This part joins a handwheel's rim to its hub. The hub ends in a 36 mm nose with two upright flats 30 mm apart, standing on a 52 mm shoulder. The rim is a 20 mm tube bent to 190 mm radius over the upper 216° of the circle, with its centre line 50 mm outboard of that shoulder. A latch knob, 31 mm across, sits at 160 mm radius, 20° above level on one side, and fingers must reach it. A fixed disc of 172 mm radius lies 39 mm inboard of the shoulder. Two hands turn the wheel with 116 N each, and one of them may push as hard along the axis. 120 a year.

Three spokes in one piece with their centre need no joints except at hub and rim. I laser-cut them from 5 mm S355 and fold each outward by 22° at 70 mm radius. That brings the rim to its 50 mm offset and leaves 79 mm behind the tube for knuckles. Flat spokes would leave about 31 mm above the disc.

One spoke points up. The other two lie 12° below level, which is 6° inside the rim's ends, so both ends are supported. The knob then has about 50 mm of free space to the nearest spoke.

Turning hardly loads the spokes. A sideways push of 116 N at the rim is worse: over 145 mm to the centre disc it makes 17 N m on 40 × 5 mm, or 100 MPa. So the spokes are 40 mm wide at the root and taper to 30 mm, with ends curved to the tube for welding. The flatted hole sets the angle on the hub. It also fits half a turn round, which would put a spoke over part of the knob, so before welding the single spoke must point to the side of level on which the latch lies.

CAD program (FreeCAD, mm):

```python
"""Spoke plate, drawn lying flat: Z runs outboard from the hub's shoulder, and Y points up on the wheel."""

from math import cos, radians, sin, sqrt

import FreeCAD as App
import Part
from FreeCAD import Vector

WELD_PLAY = 0.2  # round a spigot, tab or bar in the hole or seat that locates it for welding
HUB_NOSE_D, HUB_FLATS = 36, 30  # the hub's nose; its flats set the spoke plate's angle
SPOKE_T = 5
SPOKE_HUB_R = 45
SPOKE_ROOT_W = 40
SPOKE_TIP_W = 30
SPOKE_BEND_AT, SPOKE_DISH, SPOKE_R = 70, 22, 10
SPOKE_ANGLES = (-12, 90, 192)
RIM_R = 190
RIM_D = 20
SPOKE_MID_R = SPOKE_R + SPOKE_T / 2
SPOKE_REACH = (RIM_R - SPOKE_BEND_AT - SPOKE_MID_R * sin(radians(SPOKE_DISH))) / cos(radians(SPOKE_DISH))
SPOKE_L = SPOKE_REACH - RIM_D / 2  # from the end of the bend to the tube

ORIGIN = Vector(0, 0, 0)
X_DIR = Vector(1, 0, 0)
Z_DIR = Vector(0, 0, 1)


def bend_zone(width, thickness, radius, angle):
    """A bend of a strip that lies on XY, runs along Y and folds up."""
    section = Part.Face(Part.makePolygon([
        Vector(-width / 2, 0, 0),
        Vector(-width / 2, 0, thickness),
        Vector(width / 2, 0, thickness),
        Vector(width / 2, 0, 0),
        Vector(-width / 2, 0, 0),
    ]))
    return section.revolve(Vector(0, 0, thickness + radius), X_DIR, angle)


def flatted(diameter, across, thickness, rotation=0):
    """The hole for a spigot with two flats, which lie along X before the rotation."""
    width = across + WELD_PLAY
    flats = Part.makeBox(2 * diameter, width, thickness, Vector(-diameter, -width / 2, 0))
    hole = Part.makeCylinder((diameter + WELD_PLAY) / 2, thickness)
    return hole.common(flats.rotated(ORIGIN, Z_DIR, rotation))


def spoke_centre(reach=SPOKE_BEND_AT):
    """The flat middle of the spoke plate, with the spokes' roots out to reach."""
    root = Part.makeBox(reach, SPOKE_ROOT_W, SPOKE_T, Vector(0, -SPOKE_ROOT_W / 2, 0))
    roots = [root.rotated(ORIGIN, Z_DIR, angle) for angle in SPOKE_ANGLES]
    centre = Part.makeCylinder(SPOKE_HUB_R, SPOKE_T).multiFuse(roots)
    return centre.cut(flatted(HUB_NOSE_D, HUB_FLATS, SPOKE_T, 90))


def spoke_blade():
    """A spoke beyond its bend, along Y; its end follows the rim."""
    end_r = (RIM_R - RIM_D / 2) / cos(radians(SPOKE_DISH))
    tip = Vector(SPOKE_TIP_W / 2, SPOKE_L - end_r + sqrt(end_r**2 - SPOKE_TIP_W**2 / 4), 0)
    far_tip = Vector(-tip.x, tip.y, 0)
    sides = Part.makePolygon([
        far_tip,
        Vector(-SPOKE_ROOT_W / 2, 0, 0),
        Vector(SPOKE_ROOT_W / 2, 0, 0),
        tip,
    ])
    end = Part.Arc(tip, Vector(0, SPOKE_L, 0), far_tip).toShape()
    return Part.Face(Part.Wire(sides.Edges + [end])).extrude(Vector(0, 0, SPOKE_T))


bend = bend_zone(SPOKE_ROOT_W, SPOKE_T, SPOKE_R, SPOKE_DISH)
blade = spoke_blade().rotated(Vector(0, 0, SPOKE_T + SPOKE_R), X_DIR, SPOKE_DISH)

spokes = []
for angle in SPOKE_ANGLES:
    for piece in (bend, blade):
        spokes.append(piece.translated(Vector(0, SPOKE_BEND_AT, 0)).rotated(ORIGIN, Z_DIR, angle - 90))

result = spoke_centre().multiFuse(spokes).removeSplitter()
Part.show(result)
```
